This part carries a plastic trolley wheel on its bearings. Take the track-side face of the wheel's web as zero, positive outward. The web is 24 mm thick with a 54 mm bore and four 5.5 mm holes on a 69 mm circle. Two sealed bearings, 20 × 42 × 12, sit on a fixed axle whose collar keeps their inner rings 27 mm apart; the middle of that collar is at +19 mm. The axle's supports are at −36 and +74 mm. Each wheel carries 140 N, say 420 N over joints, and up to 150 N sideways. It runs outdoors, wet and gritty. We build 80 a year.

Both bearing seats and the wheel's seat must run true to each other, so they are turned in one chucking from 6061 bar. Anodising protects it outdoors.

The 42 mm bore is open from one end. A shoulder stops the first bearing's outer ring and a circlip groove, 44.5 mm across, holds the second. With the axle's collar between the inner rings, that fixes the wheel in both directions without an outer spacer.

The body is 54 mm outside, which leaves 6 mm of wall round the bearings and centres the wheel. An 84 mm flange, 10 mm thick, backs the web and takes four M5 threads, two diameters deep. The whole is 60 mm long, from −10 to +50, so it stays clear of both supports.

The part in build123d (millimetres):

```python
"""Hub. Its z runs outward from the back of the wheel's running flange; the web's track-side face, the brief's zero, is at z = 20."""

import math
from build123d import *

UP = (0, 0, 1)
LOW = (Align.CENTER, Align.CENTER, Align.MIN)
POINT = 0.3  # height of a drill's point over its diameter
GAUGE = 1000
FLANGE_T = 14
WHEEL_Y = GAUGE / 2 - FLANGE_T
WEB = (20, 44)
HUB_D, HUB_FLANGE_D, HUB, HUB_PCD = 54, 84, (10, 70), 69
AXLE_COLLAR = (25, 27)
BEARING_6004 = (20, 27, 42, 12)  # bore, inner ring, outside, width
FORK = (20, 35, 2)
FORK_Y = (460, 590)
FORK_IN = (FORK_Y[0] + FORK[0] / 2, FORK_Y[1] - FORK[0] / 2)
AXLE_MID = sum(FORK_IN) / 2 - WHEEL_Y  # from the back of the wheel's running flange


def polar(reach, angle):
    return (reach * math.cos(math.radians(angle)), reach * math.sin(math.radians(angle)))


def ring_of(count, diameter, start=0):
    return [polar(diameter / 2, start + 360 * k / count) for k in range(count)]


def holes(d, depth, way, spots, point=False):
    """Holes from each spot along way; a blind one ends in the drill's point."""
    with Locations(*[Plane(spot, z_dir=way) for spot in spots]):
        Cylinder(d / 2, depth, align=LOW, mode=Mode.SUBTRACT)
        if point:
            with Locations((0, 0, depth)):
                Cone(d / 2, 0, POINT * d, align=LOW, mode=Mode.SUBTRACT)


def turned(*points):
    """Half section through the z axis, as radius and height."""
    return Face(Wire.make_polygon([(r, 0, z) for r, z in points]))


WHEEL_BEARINGS = (AXLE_MID - AXLE_COLLAR[1] / 2 - BEARING_6004[3], AXLE_MID + AXLE_COLLAR[1] / 2)

bore, body, flange, (first, last) = BEARING_6004[2] / 2 - 0.01, HUB_D / 2 - 0.02, HUB_FLANGE_D / 2, HUB
shoulder, groove = WHEEL_BEARINGS[0], WHEEL_BEARINGS[1] + BEARING_6004[3]
with BuildPart() as hub:
    revolve(turned((bore - 2.5, first), (flange - 1, first), (flange, first + 1), (flange, WEB[0]), (body, WEB[0]), (body, last - 1), (body - 1, last), (bore + 0.6, last), (bore, last - 0.6),
                   (bore, groove + 1.85), (22.25, groove + 1.85), (22.25, groove), (bore, groove), (bore, shoulder), (bore - 2.5, shoulder)), Axis.Z)  # groove to DIN 472
    holes(5, WEB[0] - first, UP, [(*p, first) for p in ring_of(4, HUB_PCD, 45)])

result = hub.part
```
